A bundle of robot cables, 26 mm across, leaves a cast duct through an opening that has to be closed against spatter and grinding dust. The opening is 47 mm wide and 30 mm high, with 6 mm radii at its top corners. Its bottom edge is the flat deck that the duct stands on. The bundle passes through the middle and doesn't slide there, but it shakes as the arm moves and must not chafe on the casting. Its plugs are already fitted and are larger than the bundle, so the part has to go on from the side. Yearly need: 300.

Closing the gap and cushioning the cables both call for rubber, and a flat plate does both. It is cut from 4 mm NBR sheet, so it needs no mould.

The outline is that of the opening, 47 × 30 mm with 6 mm top corners, and the plate is glued into the duct. The hole is 25 mm, 1 mm less than the bundle, so the rubber grips the cables. Centred in the height, it leaves 2.5 mm of rubber above and below.

A 0.5 mm slit runs from the hole to the bottom edge. The plate opens there to go round the bundle behind its plugs. Once it is in place, the deck lies under the slit's end.

CAD program (FreeCAD, mm):

```python
"""Harness grommet. Closes the duct round the harness. Drawn lying flat: x runs across the opening and y up it, with the deck at y = 234."""

import FreeCAD as App
import Part
from FreeCAD import Vector

GROMMET_T = 4
SLIT = 0.5  # lets a grommet open round its leads
DECK_Z = 234
DUCT_TOP = 269
DUCT_WALL = 5
DUCT_EXIT = [(-152, DECK_Z), (-105, DECK_Z), (-105, DUCT_TOP - DUCT_WALL, 6), (-152, DUCT_TOP - DUCT_WALL, 6)]  # the harness leaves here
GROMMET_HOLE_AT = (-128.5, 249)
WHOLE_BUNDLE = 26


def plate(points, thickness):
    """A plate from corners (u, v) or (u, v, radius)."""
    corners = [Vector(p[0], p[1], 0) for p in points]
    sheet = Part.Face(Part.makePolygon(corners + corners[:1])).extrude(Vector(0, 0, thickness))
    for u, v, radius in [p for p in points if len(p) > 2]:
        middle = Vector(u, v, thickness / 2)
        edges = [e for e in sheet.Edges if e.CenterOfMass.distanceToPoint(middle) < 0.001]
        sheet = sheet.makeFillet(radius, edges)
    return sheet


d = WHOLE_BUNDLE - 1
x, y = GROMMET_HOLE_AT

grommet = plate(DUCT_EXIT, GROMMET_T)
hole = Part.makeCylinder(d / 2, GROMMET_T, Vector(x, y, 0))
slit = Part.makeBox(SLIT, 30, GROMMET_T, Vector(x - SLIT / 2, y - 30, 0))

result = grommet.cut(hole).cut(slit)
Part.show(result)
```
